A cover closes the electronics end of a robot joint. It comes off for service and is what people see and touch. 120 a year.

Heights are along the joint's axis, from the axis of its side port.

- Housing rim: 116 outside, 108 inside, cut on a slant of 19° that rises toward the port. It is 39.5 high at the joint's axis.
- A closed-cell foam gasket, 2 thick, lies on the rim and should be squeezed by about 30 %.
- Three hexagonal posts, 5 across flats, with M3 threads stand at radius 45, at 60°, 180° and 300° from the port. Their tops are at 50.6.
- Wires arch up to 60 near the axis.
- It has to keep out dust and splashes, and stand knocks by hand.
- Painted.

A domed shell on a slanted oval rim, with three deep screw wells, would need a costly mould. At 120 a year I print it in PA12 powder, which is tough enough for knocks and takes paint.

The lid's rim sits 1.5 mm above the housing's, measured along the axis. Square to the slant that is 1.42 mm, so the 2 mm foam is squeezed by 29 %. The wells bear on the posts and set this gap, so the screws don't crush the gasket as long as they are tightened to 0.25 N m and no more. Each then pulls about 420 N, which is 33 MPa on the 12.6 mm² of floor that lies on a post. PA12 yields at about 45 MPa, so a screw tightened much harder sinks the floor on to its post and lowers the lid. Each well has a 2 mm floor with a 3.4 mm hole, and its 6.6 mm bore hides the screw's head. The gasket doesn't seal that hole: water that stands in a well would creep under a bare head and over the post to the electronics. So once the screws are tight, I run a bead of neutral-cure silicone round each head, which is 5.7 mm across, to fill the 0.45 mm between it and the bore. The bead leaves the key's socket free, and is renewed whenever the lid comes off. It doesn't go under the head, where it would act as grease: the same torque would then pull harder on a floor that has little strength to spare.

A lip 2.7 mm deep crosses the gasket's gap and reaches 1.2 mm into the housing, 0.4 mm clear of its wall, and centres the lid. The wall is 2.4 mm at the sides and the top, but thins to about 2 mm round the crown's shoulder, and to about 1.6 mm under the ring groove there. The crown stands 68 mm high on the axis, well over the wires. Two shallow grooves line the outside.

CAD program (CadQuery, mm):

```python
"""Large lid."""

import math
import cadquery as cq


class Large:
    """J1 to J3. Heights along the axis from the port's centre line, the lid upward."""
    radius = 58
    rim, slope, room = 39.5, 19, 54
    lid = ((0, 19, 59), (8, 15, 58.2), (16, 11, 55.5), (22, 7.5, 49), (26, 5.5, 34), (27.2, 5, 14))  # rise, tilt, radius
    bulkhead = (11, 19)
    posts, post_r = (18, 12), 45


POST_ANGLES = (60, 180, 300)
BOARD_T = 1.6
LID_WALL, LID_LIP, LID_RING = 2.4, 2.7, (0.6, 1.5, 0.5)  # the ring round the crown: share of the radius, width, depth
GASKET_SET = 1.5
CLEAR = {2: 2.4, 3: 3.4, 4: 4.5, 5: 5.5, 6: 6.6, 8: 9}


def polar(r, angle):
    return (r * math.cos(math.radians(angle)), r * math.sin(math.radians(angle)))


def discs(z, d, height, spots):
    return cq.Workplane("XY", origin=(0, 0, z)).pushPoints(spots).circle(d / 2).extrude(height)


def slanted(z, tilt):
    """A plane through the axis at height z that rises toward the port."""
    c, s = math.cos(math.radians(tilt)), math.sin(math.radians(tilt))
    return cq.Plane(origin=(0, 0, z), xDir=(c, 0, s), normal=(-s, 0, c))


def oval(z, tilt, r):
    """Where a cylinder of radius r meets the slanted plane."""
    return cq.Workplane(slanted(z, tilt)).ellipse(r / math.cos(math.radians(tilt)), r).val()


def upright(wire, height):
    """The slanted outline extruded along the axis."""
    return cq.Workplane(obj=cq.Solid.extrudeLinear(wire, [], cq.Vector(0, 0, height)))


def board_z(J):
    return J.bulkhead[1] + J.posts[0]


def lid_seat(J):
    return board_z(J) + BOARD_T + J.posts[1]


def lid_body(J, wall=0):
    rows = [(J.rim + GASKET_SET + rise - wall * (k > 1) * (0.4 + 0.2 * min(k - 2, 3)), tilt, r - wall * (1 - 0.2 * max(k - 2, 0))) for k, (rise, tilt, r) in enumerate(J.lid)]
    rows[0] = (rows[0][0] + wall, *rows[0][1:])
    return cq.Workplane(obj=cq.Solid.makeLoft([oval(*row) for row in rows]))


def make_lid(J):
    rim, lip, seat = J.rim + GASKET_SET, J.room - 0.4, lid_seat(J)
    wells = [polar(J.post_r, a) for a in POST_ANGLES]
    room = (
        lid_body(J, LID_WALL)
        .union(upright(oval(rim - 3, J.slope, lip - 1.8), 3.1 + LID_WALL))
        .cut(discs(seat, 10, J.radius, wells))
    )
    share, width, deep = LID_RING
    z0 = rim + J.lid[-1][0] / 2
    groove = (
        cq.Workplane("XY", origin=(0, 0, z0))
        .circle(share * J.radius + width / 2)
        .circle(share * J.radius - width / 2)
        .extrude(2 * J.radius - z0)
        .cut(lid_body(J).translate((0, 0, -deep)))
    )
    rise, tilt, r = J.lid[1]
    c = math.cos(math.radians(tilt))
    band = (  # the line between the rim's band and the crown
        cq.Workplane(slanted(rim + rise, tilt))
        .ellipse((r + 2) / c, r + 2)
        .ellipse((r - deep) / c, r - deep)
        .extrude(width / 2, both=True)
    )
    return (
        lid_body(J)
        .cut(groove)
        .cut(band)
        .union(upright(oval(rim, J.slope, lip), -LID_LIP))
        .cut(room)
        .cut(discs(seat + 2, 6.6, J.radius, wells))  # silicone round each screw's head seals its well
        .cut(discs(seat, CLEAR[3], 2, wells))
    )


result = make_lid(Large)
```
